- Holds a small twin-rod air cylinder off a 2 mm steel wall, so that the wiper on top of it rises behind an ionizer bar and not into it.
- Datum: the wall's face and the lower of two M4 clinch nuts in it; the other nut is 44 mm higher.
- Cylinder: its back must stand 45 mm from the wall. The body is 42 wide and 61.5 mm high, from 9 mm below the datum nut, with two 4.5 mm holes in line with the nuts. M4 screws pass through it.
- Ionizer bar: 20 mm round, its underside 65 mm above the datum nut.
- Load: at worst the cylinder stalls with 71 N upward, 53 mm from the wall.
- Occasional drips of water.
- 150 a year.

A solid block does this with one saw cut and two holes. It is aluminium flat bar of 40 x 45 mm section, sawn to 56 mm, drilled in a jig and anodised against drips. The bar's 45 mm side gives the distance from the wall, so that size needs no machining.

Two separate tubes would also keep the distance, but each would stand on a small ring of thin sheet. The block spreads the load over 40 x 56 mm of wall. A stalled cylinder tips it with 71 x 53 = 3,760 N·mm, which is 86 N on a screw over the 44 mm between them.

The 4.5 mm holes run right through, so two long M4 screws clamp cylinder, block and wall together. At 56 mm high the block stays within the cylinder's outline and ends 15 mm below the ionizer bar.

The part in CadQuery (millimetres):

```python
"""Wiper spacer; the wall's face is y = 0, and the lower clinch nut is at z = 170."""

import cadquery as cq

SPACER_L = 45
SPACER_Z = (170, 214)
CLEAR = {3: 3.4, 4: 4.5, 5: 5.5}

# XZ looks along -y, so the spacer runs back from it to y = SPACER_L
result = (
    cq.Workplane("XZ")
    .moveTo(0, sum(SPACER_Z) / 2)
    .rect(40, SPACER_Z[1] - SPACER_Z[0] + 12)
    .pushPoints([(0, z) for z in SPACER_Z])
    .circle(CLEAR[4] / 2)
    .extrude(-SPACER_L)
)
```
